Job: keep the coils of a small motor off the front end of its steel stator, and in place while a needle winds them. Datum: the stack's end face and axis; z points away from the stack.

The stack is 54 mm outside and 30 in the bore. It has twelve teeth 3.8 wide, with slots out to radius 23.6 beside a tooth and 24.4 midway between two. Behind every second tooth is a 1.6 mm hole at radius 25. Slot liners stand out to z = 1.5.

Each coil is 62 turns of 0.425 mm wire between radii 16.7 and 23.35. It builds up to z = 3.1 at its inner end and 4.8 at its outer end.

A 29 mm rotor turns in the bore. The housing is 53.9 mm inside, narrowing to 51 beyond z = 4.5; a fixed plate stands at z = 6.8.

The winding runs at 310 V and up to about 125 °C, and is later potted. Yearly need: 20,000.

The part must insulate, stay stiff under wire tension and follow twelve teeth exactly. I mould it in PA6-GF30 V0.

It is a 1.5 mm disc, level with the ends of the liners, with the slots cut through it. The outside is 52 mm, clear of the housing. The inside is 30.4 mm, so it stays 0.2 mm behind the stator's bore.

Each tooth has two walls that hold its coil. The inner cheek is 4 mm high, above the 3.1 mm of wire there. The outer post is 4.8 mm high, level with the coil's top, and ends at radius 24.8, inside the 51 mm limit. Both have 1° of draft.

Between them, the disc's edges are rounded to 0.5 mm, because wire pulled over a sharp edge can lose its enamel. The rounding runs right up to the post, at radius 23.35. The last turn lies against the post with its centre at radius 23.14, so it would cross a square corner if the rounding stopped even 0.3 mm short. Three 1.5 mm pegs, 2 mm long, drop into the stack's holes and keep the disc in line with the teeth until the coils hold it down.

The model, in FreeCAD:

```python
"""Front insulator."""

import math
import FreeCAD as App
import Part
from FreeCAD import Vector

CORE_DRAFT = 3
TEETH = 12
STATOR_BORE = 30
TOOTH_W, TOOTH_ROOT, SLOT_OPENING, SLOT_LIP, SLOT_FLOOR, SLOT_R = 3.8, 16.2, 2.2, 15.7, 23.6, 0.3
PEG_R = 25
PEG_D = 1.5
PEG_L = 2
PEGS = 3
INSULATOR_T, INSULATOR_OD, INSULATOR_ID, INSULATOR_EDGE_R = 1.5, 52, 30.4, 0.5
LINER_T = 0.25
COIL_FROM = 16.7
COIL_TO = SLOT_FLOOR - LINER_T
CHEEK = (15.3, COIL_FROM, 4)
FRONT_POST = (COIL_TO, 24.8, 4.8)
MOULD_DRAFT = 1
HALF_PITCH = math.radians(180 / TEETH)


def polar(r, angle):
    return r * math.cos(math.radians(angle)), r * math.sin(math.radians(angle))


def circle_of(r, count, start=0):
    return [polar(r, start + 360 * k / count) for k in range(count)]


def ring(outside, inside, height):
    return Part.makeCylinder(outside / 2, height).cut(Part.makeCylinder(inside / 2, height))


def around(shape, start=0):
    """Copies of a shape about the z axis, one per tooth."""
    return [shape.rotated(Vector(0, 0, 0), Vector(0, 0, 1), start + 360 * k / TEETH) for k in range(TEETH)]


def tooth_flank(along):
    """A point on a tooth's flank, seen from the slot beside it, which lies along x."""
    c, s = math.cos(HALF_PITCH), math.sin(HALF_PITCH)
    return along * c + TOOTH_W / 2 * s, along * s - TOOTH_W / 2 * c


def slot_outline():
    """Corners (x, y, radius) of a winding slot that lies along x; its floor is square to both teeth."""
    half = [(STATOR_BORE / 2 - 1, SLOT_OPENING / 2, 0), (SLOT_LIP, SLOT_OPENING / 2, 0), (*tooth_flank(TOOTH_ROOT), SLOT_R), (*tooth_flank(SLOT_FLOOR), SLOT_R)]
    return [(x, -y, r) for x, y, r in half] + [(SLOT_FLOOR / math.cos(HALF_PITCH), 0, 2)] + half[::-1]


def slot():
    corners = slot_outline()
    points = [Vector(x, y, 0) for x, y, r in corners]
    outline = []
    last = points[-1]  # a sharp corner
    for k, p in enumerate(points):
        r = corners[k][2]
        if r:
            a = (points[k - 1] - p).normalize()
            b = (points[(k + 1) % len(points)] - p).normalize()
            half_angle = a.getAngle(b) / 2
            start = p + a * (r / math.tan(half_angle))
            middle = p + (a + b).normalize() * (r / math.sin(half_angle) - r)
            end = p + b * (r / math.tan(half_angle))
            outline.append(Part.LineSegment(last, start).toShape())
            outline.append(Part.Arc(start, middle, end).toShape())
            last = end
        else:
            outline.append(Part.LineSegment(last, p).toShape())
            last = p
    return Part.Face(Part.Wire(outline))


def tooth_edges():
    """What rounds the top edges of the tooth along x, under the coil."""
    r = INSULATOR_EDGE_R
    side, outer = TOOTH_W / 2, TOOTH_W / 2 + 0.1
    low, top, high = INSULATOR_T - r, INSULATOR_T, INSULATOR_T + r
    bend = r * (1 - math.sqrt(0.5))

    def at(y, z):
        return Vector(COIL_FROM, y, z)

    profile = Part.Wire([
        Part.LineSegment(at(-outer, low), at(-side, low)).toShape(),
        Part.Arc(at(-side, low), at(-side + bend, top - bend), at(-side + r, top)).toShape(),
        Part.LineSegment(at(-side + r, top), at(side - r, top)).toShape(),
        Part.Arc(at(side - r, top), at(side - bend, top - bend), at(side, low)).toShape(),
        Part.LineSegment(at(side, low), at(outer, low)).toShape(),
        Part.LineSegment(at(outer, low), at(outer, high)).toShape(),
        Part.LineSegment(at(outer, high), at(-outer, high)).toShape(),
        Part.LineSegment(at(-outer, high), at(-outer, low)).toShape(),
    ])
    # right up to the post, where the last turn lies
    return Part.Face(profile).extrude(Vector(COIL_TO - COIL_FROM, 0, 0))


def drafted(start, end, height):
    """A block on the tooth along x, from the disc's top up; its draft counts from z = 0."""
    a = INSULATOR_T * math.tan(math.radians(MOULD_DRAFT))
    b = height * math.tan(math.radians(MOULD_DRAFT))
    w = TOOTH_W / 2
    block = Part.makeWedge(start + a, INSULATOR_T, a - w, b - w, start + b,
                           end - a, height, w - a, w - b, end - b)
    return block.rotated(Vector(0, 0, 0), Vector(1, 0, 0), 90)  # the wedge narrows along y


post = FRONT_POST

disc = ring(INSULATOR_OD, INSULATOR_ID, INSULATOR_T)
disc = disc.cut(around(slot().extrude(Vector(0, 0, INSULATOR_T)), 180 / TEETH))
disc = disc.cut(around(tooth_edges())).removeSplitter()

added = []
for start, end, height in (CHEEK, post):
    added += around(drafted(start, end, height))
peg_tip_r = PEG_D / 2 - PEG_L * math.tan(math.radians(CORE_DRAFT))
for x, y in circle_of(PEG_R, PEGS):
    added.append(Part.makeCone(PEG_D / 2, peg_tip_r, PEG_L, Vector(x, y, 0), Vector(0, 0, -1)))

result = disc.fuse(added).removeSplitter()
Part.show(result)
```
